- Joins two upright aluminium leads behind a transformer's core, putting two windings in series.
- Datum: midway between the leads, 10 mm below their tops.
- Leads: 20 mm wide, centred 123 mm each side. The left one's front face lies 3.4 mm behind the right one's rear face. Both are welded.
- Another bar lies between them in the same plane, 186 long and 20 high, centred on the datum. Its own leads come up from below, 83 mm each side. It is bare and 120 V apart: keep at least 12 mm.
- Current: 104 A continuous; 3.2 kA for 2 s in a fault.
- Warm air from the coils; indoors of a ventilated cabinet.
- 2,000 a year.

The way straight across is taken, and the other bar's leads block the way underneath, so this one arches over the top. Its legs stand on the 123 mm lines and its crossbar runs 34 mm above the datum, which leaves 14 mm of air over the other bar and 20 mm at its ends.

It is cut flat from 3.42 mm aluminium 1350 sheet, 266 wide and 54 high. Bending a 20 mm bar edgewise to these 4.5 mm inside corners would stretch its outer edge by 10/14.5, about 70 %, which half-hard aluminium will not take. The sheet also fills the step between the two leads, so one lead is welded to its front and one to its back with no joggle.

The section is 20 x 3.42 = 68 mm², or 1.5 A/mm². In the fault, 47 A/mm² for 2 s warms it by roughly 70 K. Each leg covers the top 20 mm of its lead, a square lap for the weld.

The part in CadQuery (millimetres):

```python
"""Long bridge. It joins the right inner secondary to the left outer, and arches over the short bridge. It is drawn lying flat: y is up, and its rear face is on z = 0."""

import cadquery as cq

BUS, BUS_R = 3.42, 4.5  # thickness of the sheet, and radius of the inside corners
LEG_PITCH = 206
TERMINAL_PITCH = 82
TERMINAL_X = [(k - 1.5) * TERMINAL_PITCH for k in range(4)]  # the transformer's terminals, from its middle; the outermost stand on the leads' lines
SECONDARY_LEAD_W = 20
LEAD_X = TERMINAL_X[3] - LEG_PITCH / 2  # from the coil's axis
BRIDGE_GAP = 14

x, low, high = LEG_PITCH / 2 + LEAD_X, -SECONDARY_LEAD_W / 2, SECONDARY_LEAD_W + BRIDGE_GAP
half = SECONDARY_LEAD_W / 2

bar = (
    cq.Workplane("XY")
    .polyline([
        (-x - half, low),
        (-x - half, high + half),
        (x + half, high + half),
        (x + half, low),
        (x - half, low),
        (x - half, high - half),
        (-x + half, high - half),
        (-x + half, low),
    ])
    .close()
    .extrude(BUS)
)
bar = bar.edges("|Z").edges(">>Y[-2]").fillet(BUS_R)  # inside corners
bar = bar.edges("|Z").edges(">Y").fillet(BUS_R + SECONDARY_LEAD_W)  # outside corners

result = bar
```
